This piece clamps a round camera down into its saddle on top of the robot's mast. The saddle itself exists.

Datum: the camera's axis and the middle of the saddle. The camera is 55 mm across, smooth, and weighs about 170 g. The saddle cradles its underside and has two flat ears, 22 mm wide, whose tops lie 20 mm below the axis. Each ear has a 4.5 mm hole 44 mm from the middle, and the ears end 53 mm out. A rubber pad of 20 x 14 x 3 mm, its length along the camera, goes between this piece and the top of the camera.

The camera's plug sticks out from 28 mm behind the middle, so stay within 25 mm. Expect jolts of 5 g. The camera must not turn or creep, and its thin case must not be crushed by a heavy hand on the screws. Ten a year.

At 5 g the camera pulls with only about 8 N, so the strap needs shape more than strength. An arch with two feet and a pocket is easy to print in nylon powder, and ten a year need no tool.

To protect the case, the screws must not set the grip. The feet sit hard on the saddle's ears, and the arch and its straight sides are 56 mm inside, which leaves 0.5 mm all round the camera. The only squeeze comes from the rubber pad. The floor of its pocket in the crown lies 29.9 mm above the axis, so 2.4 mm above the camera, and the pad is 3 mm thick, so 0.6 mm is pressed in, however tight the screws are. The pocket is 14.4 mm wide, which leaves 0.2 mm a side for the print's tolerance.

An arch of the camera's own 55 mm would leave no room round it. Printed 0.3 mm small, as nylon powder may come out, it would land on the case before the feet land on the ears, and a heavy hand on the screws would then squeeze the case. At 56 mm, a print 0.3 mm small still clears the case by at least 0.2 mm, and presses the pad in by 0.9 mm at most.

The feet are 5 mm thick and the arch 4.5 mm, with 2.6 mm left over the middle of the pocket and 1.8 mm at its edges. The strap is 22 mm wide like the ears and well clear of the plug. The feet span 106 mm, with 4.5 mm holes for M4 screws.

The model, in CadQuery:

```python
"""Camera strap. About the camera's axis, X."""

import cadquery as cq

CLEAR = {2.5: 2.9, 3: 3.4, 4: 4.5, 5: 5.5, 6: 6.6}  # clearance holes, ISO 273 medium
PRINT_PLAY = 0.2
CAMERA_D = 55
CAMERA_PLAY = 0.5  # all round, so that an arch printed small doesn't bear on the camera's case
STRAP_T, STRAP_W, STRAP_SPAN, STRAP_SCREWS, STRAP_DROP = 5, 22, 106, 88, 20
LINER, LINER_SQUEEZE = (14, 3), 0.6  # rubber pad in the strap's crown

outer_r = CAMERA_D / 2 + STRAP_T
inner_r = CAMERA_D / 2 + CAMERA_PLAY
flange_top = STRAP_T - STRAP_DROP

# arch with its two feet
strap = (
    cq.Workplane("YZ")
    .moveTo(-STRAP_SPAN / 2, -STRAP_DROP)
    .lineTo(-STRAP_SPAN / 2, flange_top)
    .lineTo(-outer_r, flange_top)
    .lineTo(-outer_r, 0)
    .threePointArc((0, outer_r), (outer_r, 0))
    .lineTo(outer_r, flange_top)
    .lineTo(STRAP_SPAN / 2, flange_top)
    .lineTo(STRAP_SPAN / 2, -STRAP_DROP)
    .close()
    .extrude(STRAP_W / 2, both=True)
)

# room for the camera
camera = (
    cq.Workplane("YZ")
    .moveTo(-inner_r, -STRAP_DROP)
    .lineTo(-inner_r, 0)
    .threePointArc((0, inner_r), (inner_r, 0))
    .lineTo(inner_r, -STRAP_DROP)
    .close()
    .extrude(STRAP_W / 2, both=True)
)

# pocket for the liner
liner = (
    cq.Workplane("YZ")
    .rect(LINER[0] + 2 * PRINT_PLAY, CAMERA_D / 2 + LINER[1] - LINER_SQUEEZE, centered=(True, False))
    .extrude(STRAP_W / 2, both=True)
)

strap = strap.cut(camera).cut(liner)

# screw holes
strap = (
    strap.copyWorkplane(cq.Workplane("XY", origin=(0, 0, flange_top)))
    .rarray(1, STRAP_SCREWS, 1, 2)
    .hole(CLEAR[4])
)

result = strap
```
